- Left half of the housing of a hand-held, battery-powered pipette filler weighing 200 g. The right half meets it on the middle plane and is screwed on from the right.
- Places on that plane, in mm, x to the rear, z up:
  - nose fitting, flange 38.4 across, at (-59, 138.5), pointing down and 15.3° forward
  - two 16 mm triggers at (-0.8, 104.5) and (0.7, 79.5), pushed rearward and 8° down with up to 13 N
  - pump motor, 24.4 across, lying along x at z = 22.5, from x = 25 to 37.3
  - charging socket, M8, at (42.5, 2), tilted 12°
  - window, 20 x 19.4, at (69, 118.3), facing rearward and 24° up
  - cell, 14.5 x 52, from (-13.4, 145.9), sloping 15.3° down to the rear, under a sliding lid
  - display board, 28 wide, 25 high and 1.2 thick, parallel to the window, the middle of its front at (60.9, 118)
  - pump's two side lugs, 8 long and 3 high, 27.6 across both, centred at (20, 39)
- Valve unit, two switches and a spring leaf are fixed to this half only.
- Falls from 0.9 m; wiped with 70% ethanol.
- Whole housing within 180 x 50 x 190 mm.
- 20,000 a year.

This half has to locate nearly everything in the product, and do so 20,000 times a year. Injection-moulded ABS gives that accuracy and is tough enough to try for the 0.9 m fall. Its resistance to ethanol, above all at the screws, is to be tested.

Nose, triggers, socket and window all lie on the middle plane, so each gets a half-opening there. The mould then opens in one straight pull, and the parts are simply laid in.

Walls are 2 mm. Most ribs are 1 to 1.3 mm thick below their lead-ins, thin enough to limit sink marks outside. Two of them stand behind the valve unit and help to take the finger's 13 N. Another lies about 0.3 mm below the motor and catches it in a fall.

A lip 1.2 mm high lines up the right half, and four 4.8 mm bosses take its screws. Valve, leaf and switches have bosses of their own. All pilot holes end at the wall, so the outside stays closed and easy to wipe.

The part in build123d (millimetres):

```python
"""Left shell."""

import functools
import math
from build123d import *

def at(place, x=0, y=0, z=0):
    """A point of a sub-assembly, in the product."""
    return [round(v, 3) for v in (place * Pos(x, y, z)).position]


NOSE = Location((-59, 0, 138.5), (0, 15.3, 0))  # the nose's axis, at the underside of the ring
VALVE = Location((0.7, 0, 79.5), (0, 8, 0))  # the lower trigger's axis, at the front of the grip
BASE = Location((42.5, 0, 2), (0, 12, 0))  # the charging socket's axis, at the base
TAIL = Location((75.5, 0, 103.7), (0, -24, 0))  # the foot of the display face
PUMP = Location((20, 0, 22.5))  # the motor's axis, 5 mm ahead of the motor
AXIAL = Rot(0, 90, 0)  # lays a round piece's z to the rear
SIDEWAYS = Rot(-90, 0, 0)  # lays it to the right shell
HALF, WALL, RIB, DRAFT, PLAY = 16.5, 2, 1, 0.6, 0.1
SLOPE = math.tan(math.radians(DRAFT))
SHOULDER = 12  # how far the edges run across before they round into the sides
OUTLINE = [(*at(BASE, -41)[::2], 4, 0.4, 4, 0),  # base
           (*at(BASE, 10.5)[::2], 4, 9, 13, 0),  # back of the grip
           (52, 54, 80, 9, 13, 0),  # palm swell
           (47.5, 76, 50, 9, 13, 0),  # waist
           (52, 99.5, 13, 2, 6, 0),  # underside of the tail
           (*at(TAIL)[::2], 4, 0.4, 4, 0),  # display face
           (*at(TAIL, z=38.7)[::2], 10, 8.5, 13, 0),  # top
           (*at(NOSE, -17.2, z=32)[::2], 24, 9, 17, 1),  # dome
           (*at(NOSE, -17.2, z=3)[::2], 2.5, 1.5, 4, 0),  # underside of the barrel
           (-1, 120.5, 19, 11.5, 15, 0)]  # front of the grip
LIP_H, LEAD_H, LEAD_ANGLE = 1.2, 0.8, 17  # the seam's lip, and the lead-in at the top of each rib
RING_R, RING_H, RING_EDGE, CONING = 21.3, 8, 1.5, 0.05
GROOVES, GROOVE_PITCH, GROOVE_W, GROOVE_DEPTH, GROOVE_Z, GROOVE_X = 8, 6.4, 2.7, 0.5, 13.3, -22
GROOVE_RAKE = 13.5
SCREWS = [at(NOSE, 30, z=20)[::2], (37, 111), (38, 55), (9.8, 17)]
PILOT = 1.75
BOSS_D = 4.8
BOSS_Y = 3
SMALL_PILOT = 1.35
SMALL_BOSS_D = 3.8
FORKS = {"top": (46, 106.5, 15, 2.8), "middle": (36, 62.8, -35, 2.4), "low": (44.5, 36, 90, 2)}  # wire forks: x, z, slope of the wires, gap
FORK_D, FORK_Y = 2, 4
RECESS_D, RECESS_H, SOCKET_D, SOCKET_FLATS = 11, 4.6, 8, 7.3  # DC socket 3.5 x 1.35, M8
LID_Z, LID_X, LID_FOOT, LID_BROW, LID_TRAVEL = 24.5, 36, 40.5, 29.5, 14.5
HOOKS = (54, 86)
HOOK_L = 4
HOOK_Y = 10.3
LEDGE_Z = 23
TONGUE_Z = 28.6
CATCH_X = 24.5
CELL_D, CELL_L, CELL_X, CELL_Z = 14.5, 52, 42, 19.2  # 14500 with its protection; the room behind it is for the fingers at its plug
THREAD_D = 36
KEY_W = 2
TRIGGER_D = 16
TRIGGER_PITCH = 24.5
STAGGER = 5
SKIRT_D = 18.6
SKIRT_X = 5.5
SKIRT_END = 10.5
BARREL_D = 9.4
BLOCK_END = 33.8
WEB_W = 5.6
EAR_X, EAR_Z, EAR_T = 16.2, 14, 2.4  # the block's screw
COVER_T = 2.5
COVER_RIM = 1.2
LEAF_W = 7
LEAF_Y = 8.1
LEAF_ROOT = 33
LEAF_PEG = 35
LEAF_SCREW = 39
PEG_D = 1.85
SWITCH_PITCH = 6.5
SWITCH_T = 5.8
CLIP_X = BLOCK_END + COVER_T  # the rear face of the valve unit's cover
UPPER = Pos(-STAGGER, 0, TRIGGER_PITCH)
AXES = [VALVE * UPPER * AXIAL, VALVE * AXIAL]
EAR = Pos(EAR_X, EAR_T / 2, EAR_Z) * SIDEWAYS
SWITCHES = [VALVE * UPPER * Pos(11.75, 0, 17.1) * Rot(0, 30, 0) * SIDEWAYS, VALVE * Pos(13.2, 0, -16.7) * Rot(0, -20, 0) * SIDEWAYS.inverse()]
MOTOR_D = 24.4
MOTOR_X = 5
HEAD_W = 22
DECK_Z = 18
DECK_T = 3
LUG_W = 8
PANEL_Z = 16
PANEL = TAIL * Pos(0, 0, PANEL_Z) * Plane.YZ.location
WINDOW_W = 20
WINDOW_H = 19.4
WINDOW_T = 1.4
WINDOW_SEAT = -2.6
BOARD_W = 28
BOARD_H = 25
BOARD_T = 1.2
BOARD_Y = 3
BOARD_Z = -7.5
UP = (Align.CENTER, Align.CENTER, Align.MIN)


def turned(*profile):
    """A profile of (radius, z), revolved about z."""
    with BuildPart() as solid:
        with BuildSketch(Plane.XZ):
            Polygon(*profile, align=None)
        revolve()
    return solid.part


def post(d, top, length):
    """A round boss or core pin, d across at z = top, with draft to its root."""
    return turned((0, top), (d / 2, top), (d / 2 + abs(length) * SLOPE, top - length), (0, top - length))


def rail(level, inset):
    """The side view at one of four levels from the parting to the flat side: corners and straight edges in turn."""
    edges, corners = [], []
    for (x0, z0, _, knee, flat, swell), (x1, z1, *_) in zip(OUTLINE, OUTLINE[1:] + OUTLINE[:1]):
        knee += inset * math.tan(math.atan2(HALF - SHOULDER, knee) / 2)
        depth, y = [(inset, 0), (inset + 2 * SLOPE * SHOULDER, SHOULDER - inset / 2), (knee, HALF + swell - inset), (flat + inset / 3, HALF - inset)][level]
        edges.append((Vector(x1 - x0, 0, z1 - z0).normalized(), depth, Vector(0, -y, 0)))
    for (x, z, radius, *_), (u, du, yu), (v, dv, yv) in zip(OUTLINE, edges[-1:] + edges, edges):
        turn = math.atan2(u.X * v.Z - u.Z * v.X, u.dot(v))
        shift, reach = (v * du - u * dv) / math.sin(turn), radius * math.tan(abs(turn) / 2)
        tip, near = Vector(x, 0, z) + shift, 1 - 4 / 3 * math.tan(turn / 4) / math.tan(turn / 2)
        before, after = u * -max(reach + shift.dot(u), 1), v * max(reach - shift.dot(v), 1)
        corners.append([tip + before + yu, tip + before * near + yu, tip + after * near + yv, tip + after + yv])
    return [span for a, b in zip(corners, corners[1:] + corners[:1]) for span in (a, [a[-1], b[0]])]


@functools.cache
def hull(inset=0):
    """The left half of the housing's body, lofted over its rails, inset under the skin."""
    rails = [rail(level, inset) for level in range(4)]
    flats = [Face(Wire([Edge.make_bezier(*span) for span in spans])) for spans in (rails[0], rails[-1])]
    return Solid(Shell(flats + [Face.make_bezier_surface(net) for net in zip(*rails)])).fix()


def rim(inset):
    """The housing's outline at the parting."""
    return Face(Wire([Edge.make_bezier(*span) for span in rail(0, inset)]))


def lid_room(gap=0):
    """What the lid takes of the housing."""
    with BuildPart() as room:
        with BuildSketch(Plane.XZ):
            Polygon((LID_FOOT + gap, LID_Z + gap), (140, LID_Z + gap), (140, 40), (LID_X + gap, 40), (LID_X + gap, LID_BROW + gap), align=None)
        extrude(amount=RING_R, both=True)
    return NOSE * room.part


def openings():
    """Seats and holes that lie on the parting."""
    bore, seat = THREAD_D / 2 + PLAY, RING_R - WALL
    with BuildPart() as head:
        add(turned((0, -1), (bore, -1), (bore, WALL), (seat, WALL + PLAY), (seat, RING_H - WALL), (0, RING_H - WALL + seat * CONING)))
        with GridLocations(0, 2 * bore + 4.2, 1, 2):
            Box(KEY_W, 4, 2 * RING_H, mode=Mode.SUBTRACT)
    with BuildPart() as socket:
        Cylinder(SOCKET_D / 2 + PLAY, RECESS_H + WALL + 1, align=UP)
        Box(RECESS_D, SOCKET_FLATS + 2 * PLAY, 20, mode=Mode.INTERSECT)
        Cylinder(RECESS_D / 2, 2 * RECESS_H)
        with Locations((0, 0, RECESS_H + WALL)):  # the nut's seat
            Cylinder(RECESS_D / 2 + 0.4, 1, align=UP)
    with BuildPart() as window:
        with BuildSketch():
            x, y = WINDOW_W / 2, WINDOW_H / 2
            Polygon((-x, -y), (0, -y - x * SLOPE), (x, -y), (x, y), (0, y + x * SLOPE), (-x, y), align=None)
        extrude(amount=-WINDOW_SEAT, both=True)
    hole, skirt = TRIGGER_D / 2 + 0.25, SKIRT_D / 2 + 0.25
    guide = turned((0, -6), (hole, -6), (hole, SKIRT_X - 0.3), (skirt, SKIRT_X - 0.3), (skirt, SKIRT_END), (0, SKIRT_END))
    return [NOSE * head.part, BASE * socket.part, PANEL * window.part, lid_room(), *(axis * guide for axis in AXES)]


def rib(place, x, z, long, high, top, lead=LEAD_ANGLE):
    """A drafted rib on the left wall, long x high from the corner x, z, with a lead-in that narrows its top, at y = -top."""
    grow = 2 * (HALF - top) * SLOPE
    with BuildPart() as solid:
        with BuildSketch(Plane.ZX.offset(-HALF)):
            with Locations((z + high / 2, x + long / 2)):
                Rectangle(abs(high) + grow, abs(long) + grow)
        extrude(amount=HALF - top - LEAD_H, taper=DRAFT)
        extrude(solid.faces().sort_by(Axis.Y)[-1], LEAD_H, taper=lead)
    return place * solid.part


def pillar(x, z, d, top, root=HALF):
    """A boss or pin on the left wall, or the pin that cores it, from y = -top to y = -root."""
    return Pos(x, 0, z) * SIDEWAYS * post(d, -top, root - top)


def shelf(thick):
    """Half of the shelf that lies between the socket's flange and nut."""
    return rib(BASE, -RECESS_D / 2 - 2, RECESS_H + (WALL - thick) / 2, RECESS_D + 7, thick, 0)


def within(features):
    """Ribs and bosses, trimmed to the middle of the wall."""
    room = hull(WALL / 2) + Solid.extrude(rim(WALL), (0, HALF, 0))
    return [solid for feature in features for solid in (feature & room).solids()]


@functools.cache
def shell():
    """A left half with all that both halves have."""
    floor, bay, around = CELL_Z - CELL_D / 2 - PLAY - RIB, CELL_X - PLAY - RIB, 2 * (PLAY + RIB)
    lug, deck, board = LUG_W / 2 + PLAY + RIB, DECK_Z - DECK_T - PLAY - RIB, PANEL_Z + BOARD_Y - BOARD_H / 2 - PLAY - RIB
    ribs = [(NOSE, bay, floor, CELL_L + around, RIB, PLAY), (NOSE, bay, floor, RIB, 7, PLAY), (NOSE, bay + CELL_L + around, floor, -RIB, 5, PLAY),  # battery bay
            *((NOSE, x, floor, RIB, LEDGE_Z - floor, CELL_D / 2 + PLAY) for x in (CELL_X + 4, HOOKS[0] + HOOK_L + LID_TRAVEL + PLAY)),  # these centre the cell; the second stops the lid
            *((NOSE, x - 1, LEDGE_Z, HOOK_L + 1, 2, HOOK_Y + 2 * PLAY) for x in HOOKS), (NOSE, CATCH_X, TONGUE_Z + PLAY, 1.5, 2, PLAY, DRAFT),  # the lid's ledges and catch
            *((PUMP, x, deck, RIB, DECK_T + around, HEAD_W / 2 + PLAY) for x in (-lug, lug - RIB)),  # pocket for the pump's lug
            *((PUMP, -lug, z, 2 * lug, RIB, HEAD_W / 2 + PLAY) for z in (deck, DECK_Z + PLAY)),
            *((TAIL, x, board, RIB, BOARD_H + around, BOARD_W / 2 - 1.5) for x in (BOARD_Z + PLAY, BOARD_Z - BOARD_T - PLAY - RIB)),  # the board's slot
            *((TAIL, BOARD_Z + PLAY + RIB, z, -BOARD_T - around, t, BOARD_W / 2 - 3.5) for z, t in ((board + RIB, -3), (board + BOARD_H + around, -RIB))),
            (PUMP, MOTOR_X + 3, -MOTOR_D / 2 - 0.3, 1.2, -8, PLAY),  # catches the motor in a fall
            *((VALVE, CLIP_X + PLAY, z, 16, RIB, PLAY) for z in (5.5, TRIGGER_PITCH - 6.5)),  # buttresses that take the finger's force
            (VALVE, BLOCK_END, (TRIGGER_PITCH - RIB) / 2, 16, RIB, WEB_W / 2 + COVER_RIM),  # bears the valve cover's side
            (BASE, -RECESS_D / 2 - 2, 0, RIB, RECESS_H + RIB, 0),  # carries the socket's shelf
            (TAIL, WINDOW_SEAT - WINDOW_T - PLAY, PANEL_Z - 7, -1.4, 14, WINDOW_W / 2)]  # behind the window
    with BuildPart() as ring:
        with BuildSketch(Plane.XZ) as section:
            Polygon((0, 0.15 - RING_R * CONING), (RING_R, 0.15), (RING_R, RING_H), (0, RING_H + RING_R * CONING), align=None)
            fillet(section.vertices().group_by(Axis.X)[-1].sort_by(Axis.Y)[-1], RING_EDGE)
        revolve(revolution_arc=-180)
    with BuildPart() as grooves:
        with BuildSketch(Plane(BASE * Plane.ZX.offset(-HALF - 1).location)):
            with Locations([(GROOVE_Z + k * GROOVE_PITCH, GROOVE_X - k * GROOVE_PITCH * math.tan(math.radians(GROOVE_RAKE))) for k in range(GROOVES)]):
                RectangleRounded(GROOVE_W, 40, 0.9, align=(Align.CENTER, Align.MIN))
        extrude(amount=HALF + 2, taper=DRAFT)
        add(hull(GROOVE_DEPTH), mode=Mode.SUBTRACT)
    with BuildPart() as half:
        add([hull(), NOSE * ring.part])
        add([hull(WALL), grooves.part], mode=Mode.SUBTRACT)
        add(within([rib(*sizes) for sizes in ribs]))
    return half.part


cover = BARREL_D / 2 + COVER_RIM - PLAY
floor = HALF - 2.1
screwed = [*((p, BOSS_Y, floor, BOSS_D, PILOT - 0.1) for p in SCREWS), (at(VALVE * EAR)[::2], EAR_T / 2, floor, BOSS_D - 0.4, PILOT - 0.2),
           (at(VALVE, LEAF_SCREW)[::2], LEAF_Y, floor - 1, SMALL_BOSS_D, SMALL_PILOT)]
seats = [shelf(WALL), *(rib(VALVE, BLOCK_END - 2, z, 6, t, -1) for z, t in ((-cover, -RIB), (TRIGGER_PITCH + cover, RIB))),  # the valve cover lies between these
         pillar(*at(VALVE, LEAF_PEG)[::2], PEG_D, LEAF_Y - 1.2), rib(VALVE, LEAF_ROOT, -LEAF_W / 2, RIB, LEAF_W, LEAF_Y, DRAFT),
         rib(VALVE, LEAF_ROOT + RIB / 2, -RIB / 2, LEAF_SCREW - LEAF_ROOT, RIB, LEAF_Y, DRAFT)]
for place in SWITCHES:  # each has a peg and a screw
    peg = at(place, -SWITCH_PITCH / 2)[::2]
    seats += [pillar(*peg, 2.6, SWITCH_T / 2), pillar(*peg, PEG_D, SWITCH_T / 2 - 4, SWITCH_T / 2)]
    screwed.append((at(place, SWITCH_PITCH / 2)[::2], SWITCH_T / 2, floor, SMALL_BOSS_D, SMALL_PILOT - 0.1))
for x, z, slope, gap in FORKS.values():
    seats += [pillar(*at(Pos(x, 0, z) * Rot(0, -slope, 0), z=side * (gap + FORK_D) / 2)[::2], FORK_D, -FORK_Y - 2) for side in (-1, 1)]
with BuildPart() as left:
    add([shell(), *within(seats + [pillar(*p, d, top) for p, top, _, d, _ in screwed])])
    extrude(rim(WALL / 2 + 0.05) - rim(WALL), LIP_H, dir=(0, 1, 0))
    add(openings(), mode=Mode.SUBTRACT)
    add([pillar(*p, pilot, depth, 0) & hull(WALL) for p, _, depth, _, pilot in screwed], mode=Mode.SUBTRACT)  # the pilot holes end at the wall

result = left.part
```
